- This is the rear half of a small collar that holds a lamp or an antenna on a drone's landing leg.
- Leg: round aluminium tube, 22 mm outside, anodised. It must not be drilled here.
- Front half: its parting face stops 0.4 mm short of the leg's axis. Two 3.3 mm holes pass through it, 15.5 mm to each side of the axis. Screws 2.9 mm thick and 13 mm long come through them, with their heads seated 6.4 mm in front of the axis.
- It carries under 10 g besides the holder itself, but must not slip or turn under rotor vibration.
- Needed: 8,000 a year, for outdoor use in rain and fertiliser dust.

The strap has to pull the collar tight on a tube that can't be drilled, so friction does the work. Its bore is 22.04 mm and its face also stops 0.4 mm short of the axis. The 0.8 mm gap between the halves lets the screws clamp the leg before the faces meet.

I mould it in PA6-GF30, which is stiff enough to keep the grip and takes thread-forming screws, so there are no nuts to lose. The two ears have 2.3 mm holes. They are 6.4 mm deep from the axis, which leaves 6 mm of plastic behind the gap and lets the screws' tips just come through. About 2.6 mm of each screw is its tapered point, so 13 - 6.4 - 0.4 - 2.6 = 3.6 mm carries full thread. At a cautious 20 MPa in shear that holds π x 2.9 x 3.6 x 20 = 650 N a screw, far more than so light a holder needs.

The collar is 27 mm outside, a wall of about 2.5 mm, and 16.6 mm long on the leg. The mould parts at the inner face. End faces and ears lean away from it, so the piece needs no slides.

The model, in build123d:

```python
"""Leg strap."""

import math
from collections import namedtuple
from build123d import *

DRAFT = 1
SHUT_OFF = 3.5
LEG_D = 22
HEAD_SEAT = 6.4
LEG_CLAMP_SCREW = 15.5
WHIP_X, LAMP_BACK, HALF_GAP = 19, 14.5, 0.4
X = Vector(1, 0, 0)
Z = Vector(0, 0, 1)
CUT, COMMON = Mode.SUBTRACT, Mode.INTERSECT
PITCH = {3: 0.5, 4: 0.7, 5: 0.8, 6: 1, 8: 1.25, 12: 1.75}
Hole = namedtuple("Hole", "at way d depth kind", defaults=["drill"])  # kind: drill, through, flat, ream, ream blind, tap, tap through


def tan(a):
    return math.tan(math.radians(a))


def grown(points, grow):
    """A polygon's corners, and the radii that some of them have, with every side moved outward by so much."""
    c = [Vector(*p[:2]) for p in points]
    sides = list(zip(c, c[1:] + c[:1]))
    ways, out = [(b - a).normalized() for a, b in sides], grow * math.copysign(1, sum(a.cross(b).Z for a, b in sides))
    return [(*tuple(at + (a + b).cross(Z) * (out / (1 + a.dot(b))))[:2], *[r + out * math.copysign(1, a.cross(b).Z) for r in p[2:]]) for p, at, a, b in zip(points, c, ways[-1:] + ways, ways)]


def outline(points, r=0, grow=0):
    """A polygon, grown by so much; a third number rounds that corner, r rounds all."""
    points = grown(points, grow) if grow else points
    with BuildSketch() as s:
        Polygon(*[p[:2] for p in points], align=None)
        for p in points:
            if len(p) > 2:
                fillet(s.vertices().sort_by_distance((*p[:2], 0))[0], p[2])
        if r:
            fillet(s.vertices(), r)
    return s.sketch


def slab(points, low, high, plane=Plane.XY, mode=Mode.ADD, r=0, grow=0):
    return extrude(plane.offset(low) * outline(points, r, grow), high - low, dir=plane.z_dir, mode=mode)


def square(xs, ys):
    return [(xs[0], ys[0]), (xs[1], ys[0]), (xs[1], ys[1]), (xs[0], ys[1])]


def block(xs, ys, zs, mode=Mode.ADD, r=0):
    return slab(square(xs, ys), *zs, mode=mode, r=r)


def drafted(points, start, end, plane=Plane.XY, mode=Mode.ADD, r=0, grow=0, angle=DRAFT):
    """A slab that has this outline at its start, and narrows toward its end; with a negative angle it widens."""
    less = abs(end - start) * tan(angle)
    return loft([plane.offset(start) * outline(points, r, grow), plane.offset(end) * outline(points, r and r - less, grow - less)], ruled=True, mode=mode)


def rod(at, way, d, length, mode=Mode.ADD):
    add(Solid.make_cylinder(d / 2, length, Plane(at, z_dir=way)), mode=mode)


def drill(holes):
    """Cuts holes; threads are plain, the drill runs out under blind threads and fits, and reamed mouths are chamfered."""
    tools = []
    for h in holes:
        r, plane = h.d / 2, Plane(h.at, z_dir=h.way)
        mouth = [(r + 0.3, 0), (r, 0.3)] if h.kind.startswith("ream") else [(r, 0)]
        end = [(r - PITCH[h.d] / 2, h.depth + k * PITCH[h.d]) for k in (0, 3)] if h.kind == "tap" else [(r, h.depth + 2)] * (h.kind == "ream blind")
        profile = [(0, 0), *mouth, (r, h.depth), *end, (0, end[-1][1] if end else h.depth)]
        tools.append(Solid.revolve(Face(Wire.make_polygon([on(plane, a, 0, b) for a, b in profile])), 360, Axis(h.at, h.way)))
    add(tools, mode=CUT)


def on(plane, x, y, z):
    return plane.from_local_coords((x, y, z))


def sleeve(d, start, end, pull, way=Z):
    """A rod whose ends lean both ways from the parting, so that its halves leave their moulds."""
    lean = d * tan(SHUT_OFF)
    with BuildPart() as p:
        rod(way * (start - 1), way, d, end - start + 2)
        slab([(-d, start + lean), (0, start), (d, start + lean), (d, end - lean), (0, end), (-d, end - lean)], -d, d, Plane((0, 0, 0), x_dir=pull, z_dir=pull.cross(way)), COMMON)
    add(p.part)


def clamp_outside(side, holder=None):
    with BuildPart() as p:
        sleeve(LEG_D + 5, -8.3, 8.3, X)
        drafted(square((-LEG_CLAMP_SCREW - 3.5, LEG_CLAMP_SCREW + 3.5), (-4, 4)), 0, HEAD_SEAT * side, Plane.YZ, r=3)
        if holder == "whip":
            drafted(square((-6.3, 6.3), (-7.5, 7.5)), 0, WHIP_X + 2, Plane.YZ, r=1.5)
        if holder == "lamp":
            for end, angle in ((25, DRAFT), (0, -SHUT_OFF)):
                drafted(square((-7.5, 7.5), (-3.8, 35.8)), LAMP_BACK, end, Plane.YZ, r=1.8, angle=angle)
        block((HALF_GAP * side, -30 * side), (-30, 30), (-30, 60), CUT)
    return p.part


side = -1
holder = None

with BuildPart() as p:
    add(clamp_outside(side, holder))
    if holder == "whip":
        rod((WHIP_X, 0, -9), Z, 7.1, 18, CUT)
        slab([(WHIP_X, -3.55), (30, -3.8), (30, 3.8), (WHIP_X, 3.55)], -9, 9, mode=CUT)
    if holder == "lamp":
        slab([(0, 8.6), (LAMP_BACK, 9), (LAMP_BACK, 40), (0, 40)], -10, 10, Plane.XZ, CUT)
        drafted(square((-3.1, 3.1), (4.9, 29.1)), 20, 26, Plane.YZ, CUT, angle=-DRAFT)
        drafted(square((-1.5, 1.5), (28, 37)), 20.5, 26, Plane.YZ, CUT, angle=-DRAFT)
        for top, floor in ((33.5, 17.5), (2.8, 22.5)):  # cored from behind
            drafted(square((-5, 5), (-1.5, top)), 0, floor, Plane.YZ, CUT)
    rod((0, 0, -10), Z, LEG_D + 0.04, 60, CUT)
    drill([Hole((0, s * LEG_CLAMP_SCREW, 0), X * side, 3.3 if side > 0 else 2.3, 8) for s in (1, -1)])

result = p.part
```
